- End stop for the nut of a ball screw; the screw, 12 mm in diameter, turns inside it.
- Datum: the end face of the block that carries it, on the screw's axis.
- In the block: a 17 mm bore, free for 7 mm, with a 0.5 mm chamfer at its mouth and a groove 18.2 mm in diameter from 2.5 to 4.5 mm deep.
- The nut's flat face, 26 mm square, must meet the buffer 31 mm in front of the datum. At one end, four M3 screw heads stand 3 mm out of this face, round a free circle of 22.7 mm.
- The passage walls are 13.75 mm from the axis.
- A crash brings about 2 J, with the drive still pushing at its continuous 724 N. The nut may then run on by 2 mm at most.
- It must stay in place without tools or glue.
- 2,000 a year, lightly greasy surroundings.

Only 2 mm of give is allowed, so a soft rubber is out. TPU of Shore 64 D makes this tube about 1,900 N/mm stiff, an estimate still to be tested. The thrust alone squeezes it 724 / 1,900 = 0.38 mm; with the 2 J it comes to 0.38 + √(0.38² + 2 × 2,000 / 1,900) = 1.9 mm.

The tube surrounds the screw, so it pushes evenly on the nut. Its bore grows from 13.2 to 14 mm towards the tip, which clears the screw by at least 0.6 mm and lets the core pin draw. The outside tapers from 23 to 22 mm, so the tip passes between the screw heads.

A 17 mm stem, 6 mm long, fills the block's bore, and a bead 0.4 mm high snaps into the groove. The 23 mm shoulder passes the load to the block's face, not to the bead. The neck behind the bead is an undercut, so the mould, parted at the shoulder, needs two slides.

CAD program (OpenSCAD, mm):

```openscad
// Buffer. A tube of polyurethane, Shore 64 D, round the screw; its shoulder is at z = 0, and a bead keeps it in its block.

$fn = 96;

LEAD_IN = 0.5;
BODY_L = 534;
END = BODY_L / 2;
RAIL_X = -2;
SPIGOT_L = 12;
FAR_D = 17;
HOLDER_BACK = 25;
STROKE = 400;
OVERTRAVEL = 1;  // the nut meets a buffer 1 mm past each end of the stroke
CARRIAGE_X = 19;
TRAVEL = [for (way = [-1, 1]) RAIL_X + way * (STROKE / 2 + OVERTRAVEL) - CARRIAGE_X];
BUFFER_L = END - SPIGOT_L - (CARRIAGE_X + TRAVEL[1] + HOLDER_BACK);
BUFFER_D = [23, 22];  // at root and tip
BUFFER_BORE = [13.2, 14];
STEM_L = 6;
BEAD = 0.4;
BEAD_AT = 3.5;

stem = FAR_D / 2;

module buffer() {
    rotate_extrude()
        polygon([
            [BUFFER_BORE[0] / 2, -STEM_L],
            [stem - LEAD_IN, -STEM_L],
            [stem, -BEAD_AT - 2 * BEAD],
            [stem + BEAD, -BEAD_AT],
            [stem + BEAD, BEAD - BEAD_AT],
            [stem, 2 * BEAD - BEAD_AT],
            [stem, 0],
            [BUFFER_D[0] / 2, 0],
            [BUFFER_D[0] / 2, STEM_L / 2],
            [BUFFER_D[1] / 2, BUFFER_L],
            [BUFFER_BORE[1] / 2, BUFFER_L]
        ]);
}

buffer();
```
